An upright shaft in a robot car joins three things that must stay in phase: an angle sensor, a rack pinion and a steering gear. Heights are from the top of the lower plate.

- The lower plate is 3 thick, with a 2.1 hole for the shaft's foot.
- The sensor lies on the plate, 2.5 high, and takes a standard 4 mm D shaft, 3.5 over the flat.
- The rack pinion fills 2.9 to 10.2, the steering gear's seat 17.8 to 24. Both have 2.95 bores with a key face 1.075 from the axis.
- The steering gear's hub turns in the upper plate and is the top bearing.

The sensor is in place first, and the shaft drops through it. Pinion and gear then go on from above, and the pinion needs a stop at 2.9. The shaft turns 160 degrees. If a child turns the wheels by hand, it carries about 52 mNm before the drive slips. Quantity: 3,000 a year.

Since pinion and gear go on from above, the shaft gets thinner upward from the sensor. It is turned from 4 mm brass, which cuts cleanly and runs well in a plastic plate.

From the bottom: a foot of 2 in diameter and 2.8 long, which ends just inside the plate; a 4 mm part 2.9 long for the sensor; then 3 mm for 21.1, up to the gear. The 4 mm part does two more jobs. Its lower face stands on the plate and carries the shaft, and its upper face is the pinion's stop.

The flats all face the same way and are milled in one holding, which keeps the three in phase. The sensor's is 1.5 from the axis; the upper one is 1.1 from it and runs to the top, so one cut serves pinion and gear. Both are pressed on by 0.05.

Even a 2.6 circle inside the flatted part sees only 15 MPa at 52 mNm.

The part in CadQuery (millimetres):

```python
"""Steering shaft. Its flats keep potentiometer, rack pinion and steering gear in phase; its round foot runs in the steering plate

The part stands on z = 0, which is 2.8 below the top of the steering (lower) plate. The constants in _Z and _TOP are heights above the floor.
"""

import cadquery as cq

LEAD_IN = 0.2
SHAFT_D = 2
PLATE_T = 3
DECK_Z = 33
DECK_TOP = DECK_Z + PLATE_T
LONG_POST_H = 25
STEER_PLATE_Z = DECK_Z - LONG_POST_H
STEER_PLATE_TOP = STEER_PLATE_Z + PLATE_T
RACK_PINION_Z = 13.9
POT_SHAFT_D, POT_FLAT = 4, 1.5  # the 4 mm D shaft of 11 mm rotary position sensors
STEER_SHAFT_D, STEER_FLAT, STEER_SHAFT_Z, STEER_SHAFT_TOP = 3, 1.1, STEER_PLATE_Z + 0.2, DECK_TOP - 1


def flat_on(flat, z0, z1):
    """What a flat toward +x takes off a shaft."""
    return (
        cq.Workplane("XY")
        .box(POT_SHAFT_D, POT_SHAFT_D, z1 - z0, centered=(False, True, False))
        .translate((flat, 0, z0))
    )


STEER_SHAFT_FLATS = [(POT_FLAT, STEER_PLATE_TOP - STEER_SHAFT_Z, RACK_PINION_Z - STEER_SHAFT_Z),
                     (STEER_FLAT, RACK_PINION_Z - STEER_SHAFT_Z, STEER_SHAFT_TOP - STEER_SHAFT_Z)]

shaft = (
    cq.Workplane("XY")
    .circle(SHAFT_D / 2).extrude(STEER_PLATE_TOP - STEER_SHAFT_Z)
    .faces(">Z").workplane()
    .circle(POT_SHAFT_D / 2).extrude(RACK_PINION_Z - STEER_PLATE_TOP)
    .faces(">Z").workplane()
    .circle(STEER_SHAFT_D / 2).extrude(STEER_SHAFT_TOP - RACK_PINION_Z)
    .faces("<Z or >Z").edges().chamfer(LEAD_IN)
)
for flat, start, end in STEER_SHAFT_FLATS:
    shaft = shaft.cut(flat_on(flat, start, end))

result = shaft
```
